- One of two pins on which a truck loader's arms swing, slowly, through 121°.
- Datum: outer face of the outer cheek, measured inward along the pin.
- Cheeks: 25 thick, at 0 to 25 and 401 to 426, with 80.0 holes.
- Bronze bushes in the arm: bore 80.0, at 31 to 97 and 329 to 395.
- The inner bush presses with up to 165 kN, the outer one with 35 kN.
- A 10 mm keeper plate is screwed on the outer cheek's outer face, its edge 30.3 from the pin's axis. It must stop the pin from turning and from sliding.
- The load passes 12 inside the inner cheek; the pin must stay out of its way.
- Greased, but grit and rain get near.
- The pin must come out for service.
- 40 a year.

The inner bush sits 51.5 from its cheek's middle, so the pin bends there with about 7.6 kN m. Over an 80 mm round that is 150 MPa, which heat-treated 42CrMo4 carries with ease. Wear decides the rest: 165 kN on 80 × 66 is 31 MPa of pressure in the bronze. So the surface is induction hardened and ground to 79.92, a running fit that also slides out of the cheeks.

The pin is 455 long. It stands 4 beyond the inner cheek, well short of the load, with a tapered nose for entry. Outside it stands out by 25, where a flat slot, 10 deep and 10.6 wide, takes the keeper. One slot stops both turning and sliding, and lies outside the loaded length.

Turning suits the shape. The slot is milled before hardening.

CAD program (FreeCAD, mm):

```python
"""Pivot pin.

z = 0 is the outer face of the outer cheek. z runs outward, so the cheeks and bushes lie at negative z; the keeper's slot looks toward -y.
"""

import FreeCAD as App
import Part
from FreeCAD import Vector

BOSS_FROM = 450
BOSS_L = 350
PIVOT_D = 80
PIN_PLAY = 0.08
PIN_NOSE = 4
PIN_TAIL = 25
LUG_T = 25
V_RING_W = 9
PIVOT_SHIM = 4
CHEEK_GAP = V_RING_W + PIVOT_SHIM
CHEEK_AT = (BOSS_FROM - CHEEK_GAP - LUG_T / 2, BOSS_FROM + BOSS_L + CHEEK_GAP + LUG_T / 2)
KEEPER_T = 10
KEEPER_BITE = 10


def turned(*profile):
    """A half section of (radius, z) turned about z."""
    points = [Vector(r, 0, z) for r, z in profile]
    face = Part.Face(Part.makePolygon(points + points[:1]))
    return face.revolve(Vector(0, 0, 0), Vector(0, 0, 1), 360)


PIVOT_GRIP = CHEEK_AT[1] - CHEEK_AT[0] + LUG_T
SLOT_FROM, SLOT_W = -0.3, KEEPER_T + 0.6


def pin_profile(diameter, grip):
    r, nose = (diameter - PIN_PLAY) / 2, -grip - PIN_NOSE
    return [(r - 1.5, nose), (r, nose + 3), (r, PIN_TAIL - 2), (r - 2, PIN_TAIL)]


diameter = PIVOT_D
grip = PIVOT_GRIP

pin = turned((0, -grip - PIN_NOSE), *pin_profile(diameter, grip), (0, PIN_TAIL))
slot = Part.makeBox(2 * diameter, 2 * KEEPER_BITE, SLOT_W,
                    Vector(-diameter, -diameter / 2 - KEEPER_BITE, SLOT_FROM))
slot = slot.makeFillet(0.5, [e for e in slot.Edges if e.BoundBox.XLength > diameter])

result = pin.cut(slot)
Part.show(result)
```
